A compound gear is wanted for the fast end of a hobby servo, turning loose and greased on a fixed 0.8 mm steel pin at up to 9,500 rpm with 1.1 mN m. Heights start at its large wheel's outer face and run toward its pinion. A nylon motor pinion, 9 teeth of module 0.15 and 1.74 mm over the tips, is 3.5 mm away with teeth from -0.15 to 1.05 mm; the reduction is 38:9. On the opposite side, at 4.3 mm, a nylon wheel of 46 teeth, module 0.15 and 6.98 mm over the tips lies from 1.25 to 1.8 mm, to be driven at 46:12. That second axis also carries a 2.4 mm pinion beside our wheel, and another wheel that overlaps ours 0.35 mm beyond the outer face. Fixed thrust faces stand at -0.05 and 1.85 mm. The pressure angle is 22.5°, and 200,000 are needed a year.

The two ratios fix 38 teeth on the wheel and 12 on the pinion. The loads are small: 1.1 mN m at the wheel's 2.83 mm working radius is 0.4 N, so a 0.7 mm face is ample. The wheel measures 5.82 mm over its tips and passes the neighbouring 2.4 mm pinion with 0.19 mm to spare.

Both mating gears are nylon, so this one is acetal, a pair that runs well with grease. The whole gear is 1.8 mm long, which leaves 0.05 mm at each thrust face. The bore is 0.83 mm, 0.03 mm over the pin, with small chamfers at its ends.

It is injection moulded in one piece, which keeps wheel and pinion true to each other. Three gates round the wheel fill it evenly. Each sits in a recess 0.12 mm deep, since another wheel passes 0.35 mm from that face and a proud stub could touch it. Tooth roots are fully rounded.

The part in CadQuery (millimetres):

```python
"""First gear."""

import math
import cadquery as cq

WALL = 0.5
RUNNING_FIT = 0.03
END_PLAY = 0.05
BORE_CHAMFER = 0.08
MOTOR_CENTRES, GEAR_CENTRES = 3.5, 4.3
# module, centres, pinion_teeth, wheel_teeth, pinion_shift, pinion_d, wheel_d
STAGES = [(0.15, MOTOR_CENTRES, 9, 38, 0.4, 1.74, 5.82),
          (0.15, GEAR_CENTRES, 12, 46, 0.3, 2.16, 6.98),
          (0.2, GEAR_CENTRES, 10, 34, 0.25, 2.4, 6.86),
          (0.3, GEAR_CENTRES, 9, 20, 0.1, 3.32, 6.3),
          (0.3, GEAR_CENTRES, 8, 21, 0.2, 3.12, 6.53)]
PRESSURE_ANGLE = 22.5
BACKLASH, PINION_ROOT_GAP, WHEEL_ROOT_GAP = 0.08, 0.23, 0.2  # in modules
PIN_D = 0.8
TURRET_H = 7.1
DECK_TOP = -0.7
THRUST_H = 0.3
WHEEL_GAP = 0.35
WHEEL_FACES = [0.7, 0.55, 0.9, 1.3, 3.1]
SECOND_Z = DECK_TOP + THRUST_H + END_PLAY
THIRD_Z = SECOND_Z + WHEEL_FACES[1] + WHEEL_GAP
FOURTH_Z = THIRD_Z + WHEEL_FACES[2] + WHEEL_GAP
OUTPUT_Z = FOURTH_Z + WHEEL_FACES[3] + WHEEL_GAP
FIRST_Z = FOURTH_Z - WHEEL_GAP  # the first gear hangs pinion down
GEAR_LENGTHS = [FIRST_Z - SECOND_Z, FOURTH_Z - END_PLAY - SECOND_Z, OUTPUT_Z - END_PLAY - THIRD_Z, TURRET_H - WALL - END_PLAY - FOURTH_Z]
GATES, GATE_R, GATE_RECESS_D, GATE_RECESS_DEPTH = 3, 1.8, 0.9, 0.12  # each wheel is gated in recesses, as its face passes the next wheel


def polar(radius, degrees):
    return radius * math.cos(math.radians(degrees)), radius * math.sin(math.radians(degrees))


def involute(angle):
    return math.tan(angle) - angle


def gear_outline(module, teeth, shift, tip, root, first_tooth):
    """Involute spur teeth between two radii, with fully rounded roots; first_tooth is the direction of one of them, in degrees."""
    def slant(radius):
        return math.acos(min(base / radius, 1))

    def half_tooth(radius):
        at_pitch = (math.pi / 2 + 2 * shift * math.tan(pressure) - BACKLASH / 2) / teeth
        return math.degrees(at_pitch + involute(pressure) - involute(slant(radius)))

    def bottom(radius):
        """How deep an arc goes that touches both flanks of a gap at that radius."""
        half_gap = math.radians(step / 2 - half_tooth(radius))
        return radius * (math.cos(slant(radius)) - math.sin(half_gap)) / math.cos(half_gap + slant(radius))

    pressure, step = math.radians(PRESSURE_ANGLE), 360 / teeth
    base, foot = module * teeth / 2 * math.cos(pressure), root
    for _ in range(20):
        foot += root - bottom(foot)
    radii = [foot + (tip - foot) * (k / 8) ** 1.5 for k in range(9)]
    outline = cq.Workplane("XY").moveTo(*polar(foot, first_tooth - half_tooth(foot)))
    for middle in (first_tooth + k * step for k in range(teeth)):
        rising = [polar(r, middle - half_tooth(r)) for r in radii]
        falling = [polar(r, middle + half_tooth(r)) for r in reversed(radii)]
        outline = (
            outline.spline(rising[1:], includeCurrent=True)
            .threePointArc(polar(tip, middle), falling[0])
            .spline(falling[1:], includeCurrent=True)
            .threePointArc(polar(root, middle + step / 2), polar(foot, middle + step - half_tooth(foot)))
        )
    return outline.close()


def pinion_outline(number, toward):
    """The pinion of a stage, with a tooth toward its wheel."""
    module, centres, pinion_teeth, _, pinion_shift, pinion_d, wheel_d = STAGES[number]
    root = centres - wheel_d / 2 - PINION_ROOT_GAP * module
    return gear_outline(module, pinion_teeth, pinion_shift, pinion_d / 2, root, toward)


def wheel_outline(number, toward):
    """The wheel of a stage, with a gap toward its pinion; its shift makes up the centre distance."""
    module, centres, pinion_teeth, wheel_teeth, pinion_shift, pinion_d, wheel_d = STAGES[number]
    pressure, all_teeth = math.radians(PRESSURE_ANGLE), pinion_teeth + wheel_teeth
    working = math.acos(module * all_teeth / 2 * math.cos(pressure) / centres)
    shift = (involute(working) - involute(pressure)) * all_teeth / (2 * math.tan(pressure)) - pinion_shift
    root = centres - pinion_d / 2 - WHEEL_ROOT_GAP * module
    return gear_outline(module, wheel_teeth, shift, wheel_d / 2, root, toward + 180 / wheel_teeth)


stage = 0
shaft_d = PIN_D
wheel_toward = 0
pinion_toward = 180
gate_r = GATE_R

length = GEAR_LENGTHS[stage]
wheel, pinion = wheel_outline(stage, wheel_toward), pinion_outline(stage + 1, pinion_toward)
gear = (
    wheel.extrude(WHEEL_FACES[stage])
    .union(pinion.extrude(length))
    .faces(">Z").workplane().hole(shaft_d + RUNNING_FIT)
)
gear = gear.edges("%CIRCLE").filter(lambda edge: edge.IsClosed()).chamfer(BORE_CHAMFER / 2)

recess = cq.Solid.makeCone(GATE_RECESS_D / 2, GATE_RECESS_D / 2 - GATE_RECESS_DEPTH, GATE_RECESS_DEPTH)
recesses = cq.Workplane("XY").polarArray(gate_r, 0, 360, GATES).eachpoint(lambda loc: recess.moved(loc))

result = gear.cut(recesses)
```
